- Job: close the rear of a robot's elbow, behind which a bundle of leads makes its turn.
- Datum: centre of the casting's flat rear rim, which is 151 mm high and 114 mm wide.
- Four M4 threads, 10 mm deep, at 50 mm to either side and 60.5 mm above and below the datum.
- The leads reach up to 25 mm behind the rim, between about 25 mm below the datum and 37 mm above it.
- The elbow swings about a cross axis 62 mm ahead of the rim and 13.5 mm below the datum. It moves between two prongs 120 mm apart, and the arm's web passes 138 mm from that axis.
- Only handling loads; indoor dust.
- Yearly need: 300.

Two things shape this cover: the leads inside and the web it swings past. It is a 2.5 mm ABS moulding, 150 mm high, 114 mm wide and 38 mm deep, which leaves about 10 mm behind the leads. At 114 mm it has 3 mm to each prong.

The upper back slopes. A square top corner would lie √(100² + 88.5²) = 134 mm from the swing axis, under 5 mm from the web. With the slope, no point lies more than about 117 mm out.

The screws seat only 3.5 mm above the rim, at the bottom of 9 mm wide recesses that run out through the sides. Short M4 screws then do, and a straight key reaches them from behind. The seats have a 1 mm fillet, and inside, the bosses meet the walls with 1.25 mm radii.

The model, in CadQuery:

```python
"""Elbow cover. The origin is the centre of the casting's rear rim; y is up, and z points to the rear."""

import math
import cadquery as cq

DRAFT = 1
COVER_WALL = 2.5
SLOPE = math.tan(math.radians(DRAFT))
CLEARANCE = {3: 3.4, 4: 4.5, 5: 5.5, 6: 6.6, 10: 11}
ELBOW_SIDE = 57
ELBOW_REAR_Z = (-62, 89)
ELBOW_COVER, ELBOW_COVER_SCREWS = 38, (100, 121)


def corners(width, height):
    return [(i * width / 2, j * height / 2) for i in (-1, 1) for j in (-1, 1)]


ELBOW_COVER_HOLES = corners(*ELBOW_COVER_SCREWS)


def rounded(points):
    """An outline through (x, y, corner radius)."""
    outline = cq.Sketch().polygon([p[:2] for p in points + points[:1]])
    for x, y, r in points:
        if r:
            outline = outline.vertices(cq.selectors.NearestToPointSelector((x, y, 0))).fillet(r).reset()
    return outline


def recess(d, depth, draft=2, root=0):
    """A screw's recess along z, open toward x; root: the fillet round its floor."""
    tool = cq.Workplane("XY").center(8, 0).slot2D(16 + d, d).extrude(depth, taper=-draft)
    if root:
        tool = tool.faces("<Z").edges().fillet(root)
    return tool


def screw_holes(places, m, depth, series=CLEARANCE):
    hole = cq.Solid.makeCone(series[m] / 2 + depth * SLOPE / 2, series[m] / 2, depth)
    return cq.Workplane("XY").pushPoints(places).eachpoint(lambda loc: hole.moved(loc), True)


ELBOW_SEAT, SEAT_FILLET = 3.5, 1  # the screws' seats over the seam, and the fillet that their heads leave room for
ELBOW_RECESSES = [cq.Location((x, y, 0), (0, 0, 1), 0 if x > 0 else 180) for x, y in ELBOW_COVER_HOLES]


def elbow_cover_shape(inset):
    half, side, depth = (ELBOW_REAR_Z[1] - ELBOW_REAR_Z[0]) / 2 - 0.5 - inset, ELBOW_SIDE - inset, ELBOW_COVER - inset
    top = [(half + 0.6, -3, 0), (half - 2.4 - inset * 0.1, 12 - inset * 0.5, 12 - inset), (26 - inset * 0.3, depth, 20 - inset)]
    profile = rounded(top + [(2 - half, depth, 8 - inset), (-half - 0.15, -3, 0)])
    flanks = (
        cq.Workplane("XZ", origin=(0, 100, 0))
        .polyline([(side + 0.3, -3), (side - 4.5, 45), (4.5 - side, 45), (-side - 0.3, -3)])
        .close()
        .extrude(200)
    )
    body = (
        cq.Workplane("YZ", origin=(-side - 5, 0, 0))
        .placeSketch(profile)
        .extrude(2 * (side + 5))
        .intersect(flanks)
        .faces()
        .filter(lambda f: abs(f.normalAt().x) > 0.9)
        .edges()
        .filter(lambda e: e.Center().z > -2)
        .fillet(7 - inset)
        .split(cq.Face.makePlane(300, 300))
        .solids(">Z")
    )

    if inset:
        tool = recess(13.4, 45).translate((0, 0, -1))
    else:
        tool = recess(9, 45, root=SEAT_FILLET).translate((0, 0, ELBOW_SEAT))
    recesses = cq.Compound.makeCompound([tool.val().moved(p) for p in ELBOW_RECESSES])
    body = body.cut(recesses)

    if inset:

        def meets_wall(edge):
            middle = edge.positionAt(0.5)
            if middle.z < 0.1 or abs(abs(middle.x) - ELBOW_COVER_SCREWS[0] / 2) < 1e-3:
                return False  # on the rim, or between a boss's round and its flat sides
            return recesses.distance(cq.Vertex.makeVertex(*middle.toTuple())) < 1e-3

        body = body.edges().filter(meets_wall).fillet(COVER_WALL / 2)  # where the bosses meet the walls
    return body


cover = (
    elbow_cover_shape(0)
    .cut(elbow_cover_shape(COVER_WALL))
    .cut(screw_holes(ELBOW_COVER_HOLES, 4, ELBOW_SEAT))
    .intersect(cq.Workplane("XY", origin=(-50, 0, 0)).box(100, 200, 100))
    .mirror("YZ", union=True)
)

result = cover
```
